Four battery cartridges stand side by side on a shelf, and this bar keeps them from sliding out until it is lowered; each cabinet has four, so 3,200 are needed a year. With x from the middle and heights from the shelf's top face, the cartridges are 107 mm wide, centred at x ±55.5 and ±166.5, flush with the shelf's front; the shelf's front lip has M5 threads at x 0, ±111 and ±204, 13 mm down, walls stand at x ±221, and 30 mm are free in front. Under the lowest shelf, the cabinet's floor lies 26 mm down. Lowered, the bar must let cartridges pass above it, and also those of the level below, whose tops lie 28 mm down and carry sprung catches 40 mm wide that rise to 20 mm down; someone may pull a locked cartridge with about 90 N, an estimate.

The bar moves 8 mm. Raised, it stands 7 mm above the shelf, and the 3 mm below its bend bear on each cartridge. Lowered, it lies 1 mm below the shelf's face. Five upright slots, 13 × 5.5 mm, give this travel on M5 screws that are only slackened, so none can be lost during a battery change. A screw sits on both sides of every cartridge's middle.

It is an angle of 2 mm galvanised DX51D, laser-cut and folded, 438 mm long. The upright web is 25 mm high, and the top lip reaches 18 mm forward, in line with the pull. Over the 111 mm between screws, 90 N give 90 × 111 / 4 = 2.5 N·m, and the lip's 108 mm³ alone keep that to 23 MPa.

Lowered, the web ends 26 mm down. On the lowest shelf it just meets the floor there, with no gap; if it lands early, that comes off the 1 mm below the shelf's face. On the other shelves it is in the way of the catches below. Four notches, 46 mm wide and 8 mm high, let them pass with 2 mm to spare.

The model, in build123d:

```python
"""Retainer. An angle before the cartridges' lower edge, screwed on at both sides of each; with its screws slackened it drops below the shelf."""

from build123d import *

SHEET_T = 2
CORNER_GAP = 0.5  # between the flanges of a folded corner
CLEAR = {3: 3.4, 4: 4.5, 5: 5.5, 6: 6.6, 8: 9, 12: 13}  # clearance holes by thread
SEAM = 1
BAY = 221  # half the clear width between the inner walls
RETAINER_X, RETAINER_H, RETAINER_LIP, RETAINER_DROP, RETAINER_NOTCH = 204, 25, 18, 8, (46, 8)
RETAINER_SCREW = 13  # below the shelf
CART_PITCH = 111
CART_X = [(k - 1.5) * CART_PITCH for k in range(4)]
CUT = Mode.SUBTRACT


def both(size):
    return (-size, size)


def flange(edge, out, up, t, high, length, wings=0, inner=1):
    """A square flange. edge: the middle of its outer corner; wings: how far its straight part outruns the bend at each end."""
    plane, outer = Plane(edge, x_dir=out, z_dir=Vector(out).cross(Vector(up))), (inner + 1) * t
    with BuildSketch(plane) as bend:
        with Locations((-outer, outer)):
            Circle(outer)
            Circle(inner * t, mode=CUT)
            Rectangle(outer, outer, align=(Align.MIN, Align.MAX), mode=Mode.INTERSECT)
    with BuildSketch(plane) as leg:
        with Locations((0, outer)):
            Rectangle(t, high - outer, align=(Align.MAX, Align.MIN))
    for outline, long in ((bend.sketch, length), (leg.sketch, length + 2 * wings)):
        extrude(outline.moved(Location(plane.z_dir * -long / 2)), long, dir=plane.z_dir)


def pan(plane, us, vs, t, lips, way=1, inset=0):
    """A sheet with its outer face on the plane, and flanges of the heights lips at us[0], us[1], vs[0], vs[1] (0: none).
    way: the side of the plane that it lies on; inset: how far the last two flanges end short of the corners."""
    up = plane.z_dir * way
    u0, u1, v0, v1 = (end + side * 2 * t * bool(lip) for end, side, lip in zip((*us, *vs), (1, -1, 1, -1), lips))
    u, v = (u0 + u1) / 2, (v0 + v1) / 2
    with BuildSketch(plane) as web:
        with Locations((u, v)):
            Rectangle(u1 - u0, v1 - v0)
    extrude(web.sketch, t, dir=up)
    shut = all(lips) and not inset
    for end, side, lip in zip(us, (-1, 1), lips[:2]):
        if lip:
            flange(plane.from_local_coords((end, v)), plane.x_dir * side, up, t, lip, v1 - v0, 2 * t * shut)
    for end, side, lip in zip(vs, (-1, 1), lips[2:]):
        if lip:
            length = us[1] - us[0] - 2 * inset if inset else u1 - u0
            flange(plane.from_local_coords((u, end)), plane.y_dir * side, up, t, lip, length, (t - CORNER_GAP) * shut)


GUIDE_X = (-CART_PITCH, 0, CART_PITCH)
RETAINER_SCREW_X = (-RETAINER_X, *GUIDE_X, RETAINER_X)

top = RETAINER_DROP - SEAM
with BuildPart() as bar:
    pan(Plane.XZ, both(BAY - SHEET_T), (top - RETAINER_H, top), SHEET_T, (0, 0, 0, RETAINER_LIP))
    with BuildSketch(Plane.XZ):
        with Locations(*[(x, RETAINER_DROP / 2 - RETAINER_SCREW) for x in RETAINER_SCREW_X]):
            SlotOverall(RETAINER_DROP + 5, CLEAR[5], rotation=90)
        with Locations(*[(x, top - RETAINER_H) for x in CART_X]):  # when dropped, it passes the catches below
            Rectangle(*RETAINER_NOTCH, align=(Align.CENTER, Align.MIN))
    extrude(amount=SHEET_T, mode=CUT)

result = bar.part
```
